A 103 g toy quadcopter stands on four of these and often lands on one first. Datum: the fixing screw's axis, x outward along the arm, z = 0 on the flat under the arm. On the two front arms the flat, its hole and x are turned 10° about this axis.

- The flat runs from x −5 to 12.5 mm and is 9.8 mm wide. The leg should carry on its outline.
- Screw: 1.7 × 6 mm, driven straight up from below, with 4 mm of thread in the arm.
- A 3.3 mm through hole, 2.5 mm deep, at x 8 is there to stop the leg from turning.
- The floor is at z −56. The foot must stand at least 30 mm outboard, so that the craft doesn't tip over.
- It should give in a hard landing, and the customer must be able to replace it.

We need 400,000 a year.

I make the leg a bowed channel in polypropylene, open toward the belly and the floor. A channel is stiff for its weight, a single core fills it, and its open side leaves the screwdriver a straight way up.

The walls are 0.7 mm, which lets the leg flex. They grow to 0.9 mm at the ankle, where the leg is narrowest, and at the root, where a blow on the foot bends it most, to about 1.5 mm in the sides and 1.2 mm in the front. The foot stands 35 to 50 mm outboard and widens to 13 mm on the floor.

The top is closed by a 2 mm roof. The 6 mm screw clamps this and keeps its 4 mm of thread. A 3.2 mm peg, 2.5 mm high with a bevelled tip, drops into the arm's hole, so one screw is enough. A strip 0.5 mm proud runs down the front.

The leg's top carries on the flat's sides and outer end. Lower down, the leg's sides lean in by 8° and its front is rounded. Kept up to the top, this would narrow it from 9.8 mm at x −5 to about 5 mm at the peg, and the flat would jut out by up to 2.6 mm on each side. So toward the top the lean falls to 1°, which is draft enough and takes only 0.3 mm off each side over the flat's length, and the front grows square, with rounded corners. The top is still 9.2 mm wide at the peg, the strip ends flush with the flat at x 12.5, and the flat juts out by 0.5 mm at most, at the outer corners. At the open side the leg's corners stay square, as the mould parts there, and stand up to 1.2 mm past the flat's rounded ones.

The model, in FreeCAD:

```python
"""Leg. A bowed channel, open toward the belly and the floor.

Here z = 0 is the floor, with the flat under the arm at z = 56, and x = 0 lies 70 mm outboard of the screw's axis.
"""

import math
import FreeCAD as App
import Part
from FreeCAD import Vector

LEG = [(0, 6.6, -35, -20), (4, 6.2, -36, -21), (8, 5.4, -37.5, -23.5), (12, 4.4, -39.5, -27.5), (17, 4, -42, -31.5), (27, 4, -49, -38.5), (41, 4.3, -60, -47), (56, 4.9, -75, -58)]
LEG_TOP = LEG[-1][0]
LEG_SHAPE, LEG_TOP_SHAPE = (3, 8), (8, 1)  # fullness, and degrees of draft: the top carries on the outline of the flat
SHIN, SHIN_HIGH = [(-27, 1.4), (-41, 1.5), (-44, 2.3), (-62, 2.8)], 0.5  # x, half width: a raised strip down the front of the leg
LEG_WALL = 0.7
LEG_ROOF = 2
LEG_STOUT = [(12, 0.1), (17, 0.2), (27, 0.1), (LEG_TOP, 0.9)]  # height, more wall: at the ankle and at the root
LEG_SCREW_X, LEG_PEG_X, LEG_PEG_D, LEG_PEG_HIGH = -70, -62, 3.2, 2.5
SCREWS = {1.7: (3.2, 1.4, 3.5, 1.9, 1.3), 1.4: (2.7, 1.15, 3.0, 1.6, 1.1), 1.2: (2.3, 1.0, 2.6, 1.3, 1.0)}
ALONG_Z = App.Placement(Vector(0, 0, 0), App.Rotation(Vector(1, 0, 1), 180))  # x goes up, z goes along X
PAST = 0.3  # a room reaches so far past the rim of its shell


def tan(degrees):
    return math.tan(math.radians(degrees))


def spline(points, ways):
    """A cubic spline that passes the points at parameters 0, 1, 2...; ways: its derivatives at the two ends."""
    last = len(points) - 1
    poles = [points[0], points[0] + ways[0] / 3, *points[1:-1], points[-1] - ways[1] / 3, points[-1]]
    for _ in range(40):  # each round brings the curve closer to the points, by a factor of four or so
        for k in range(2, last + 1):
            a, b = 1.5 if k == 2 else 1.0, 1.5 if k == last else 1.0
            poles[k] = (points[k - 1] * 6 - poles[k - 1] * a - poles[k + 1] * b) / (6 - a - b)
    curve = Part.BSplineCurve()
    curve.buildFromPolesMultsKnots(poles, [4] + [1] * (last - 1) + [4], [float(k) for k in range(last + 1)], False, 3)
    return curve


def section(x, y0, y1, z1, n, mid, slope):
    """Half an outline across X, above mid. n: 2 is an ellipse, 3 is fuller. It leans in by slope, the draft."""
    y, half, high = (y0 + y1) / 2, (y1 - y0) / 2, z1 - mid
    lean = min(slope * abs(high), 0.6 * half)
    turns = [k * math.pi / 400 for k in range(401)]
    rise = [math.sin(t) ** (2 / n) if 0 < k < 400 else 0 for k, t in enumerate(turns)]
    fine = [Vector(x, y + (half - lean * r) * math.copysign(abs(math.cos(t)) ** (2 / n), math.cos(t)), mid + high * r) for t, r in zip(turns, rise)]
    run = [0.0]
    for a, b in zip(fine, fine[1:]):
        run.append(run[-1] + (b - a).Length)
    points = [fine[0]]
    for k in range(1, 12):
        s = run[-1] * k / 12
        i = sum(r <= s for r in run) - 1
        points.append(fine[i] + (fine[i + 1] - fine[i]) * ((s - run[i]) / (run[i + 1] - run[i])))
    points.append(fine[-1])
    size = run[-1] / 12 / math.hypot(lean, high)
    ways = [Vector(0, -lean, way * high) * size for way in (1, -1)]
    return Part.Wire([spline(points, ways).toShape(), Part.LineSegment(Vector(x, y0, mid), Vector(x, y1, mid)).toShape()])


def even(rows, count):
    """So many rows at even steps, on curves that pass through the given ones and never overshoot them."""
    steps = [math.hypot(b[0] - a[0], max(abs(v - u) for u, v in zip(a[1:5], b[1:5]))) for a, b in zip(rows, rows[1:])]
    rates = [[(v - u) / h for u, v in zip(a, b)] for a, b, h in zip(rows, rows[1:], steps)]
    slopes = [rates[0], *([2 * p * q / (p + q) if p * q > 0 else 0 for p, q in zip(a, b)] for a, b in zip(rates, rates[1:])), rates[-1]]
    out = []
    for i in range(count):
        s, k = i * sum(steps) / (count - 1), 0
        while k < len(steps) - 1 and s > steps[k]:
            s, k = s - steps[k], k + 1
        t, h = s / steps[k], steps[k]
        out.append([(1 + 2 * t) * (1 - t) ** 2 * a + t * (1 - t) ** 2 * h * p + t * t * (3 - 2 * t) * b + t * t * (t - 1) * h * q for a, b, p, q in zip(rows[k], rows[k + 1], slopes[k], slopes[k + 1])])
    return out


def body(rows, wall=0.0, count=29):
    """Half a smooth solid through rows (x, y0, y1, z0, z1, n, mid, draft); with wall, the room inside it."""
    def steep(rows, k, i):
        a, b = rows[max(k - 1, 0)], rows[min(k + 1, len(rows) - 1)]
        return min(math.hypot(1, (b[i] - a[i]) / (b[0] - a[0])), 4)

    past = PAST if wall else 0
    rows = [(r[0], *(r[i] + wall * steep(rows, k, i) * (1 if i % 2 else -1) for i in range(1, 5)), r[5], r[6] - past, r[7]) for k, r in enumerate(rows)]
    rows[0] = (rows[0][0] - past, *rows[0][1:])
    rows[-1] = (rows[-1][0] + past, *rows[-1][1:])
    rows = even(rows, count)
    wires = []
    for k, (x, y0, y1, z0, z1, n, mid, draft) in enumerate(rows):
        slope = tan(draft) * max(steep(rows, k, 1), steep(rows, k, 2))
        wires.append(section(x, y0, y1, z1, n, mid, slope).transformed(ALONG_Z.toMatrix()))
    return Part.makeLoft(wires, True, False, False, 8)


def pin(diameter, low, top, at=(0, 0)):
    return Part.makeCylinder(diameter / 2, top - low, Vector(*at, low))


def leg_form(wall, more=(), roof=0.0):
    """The leg as one solid; with wall, the room inside it. The wall is thicker at the heights in more, and ends under a roof."""
    rows = []
    for z, half, inner, outer in LEG:
        extra = dict(more).get(z, 0)
        n, lean = LEG_TOP_SHAPE if z == LEG_TOP else LEG_SHAPE
        rows.append((z, extra - half, half - extra, inner - 2, outer - extra, n, inner, lean))
    form = body(rows, wall)
    if roof:
        form = form.common(Part.makeBox(100, 40, LEG_TOP - roof + 5, Vector(-100, -20, -5)))
    return form


def shin():
    """The strip on the leg's front: the leg's own skin, moved outward and cut to its plan."""
    points = [Vector(x, side * half, 0) for side in (1, -1) for x, half in SHIN[::side]]
    plan = Part.Face(Part.makePolygon(points + points[:1]))
    return leg_form(0).translated(Vector(SHIN_HIGH, 0, 0)).common(plan.extrude(Vector(0, 0, LEG_TOP + 1)))


leg = leg_form(0).fuse(shin()).removeSplitter()
leg = leg.cut(leg_form(LEG_WALL, LEG_STOUT, LEG_ROOF))

peg = pin(LEG_PEG_D, LEG_TOP, LEG_TOP + LEG_PEG_HIGH, (LEG_PEG_X, 0))
peg = peg.makeChamfer(0.4, [e for e in peg.Edges if e.BoundBox.ZMin > LEG_TOP + 1])
leg = leg.fuse(peg).removeSplitter()

leg = leg.cut(pin(SCREWS[1.7][3], LEG_TOP - LEG_ROOF - 1, LEG_TOP + 1, (LEG_SCREW_X, 0)))

result = leg.removeSplitter()
Part.show(result)
```
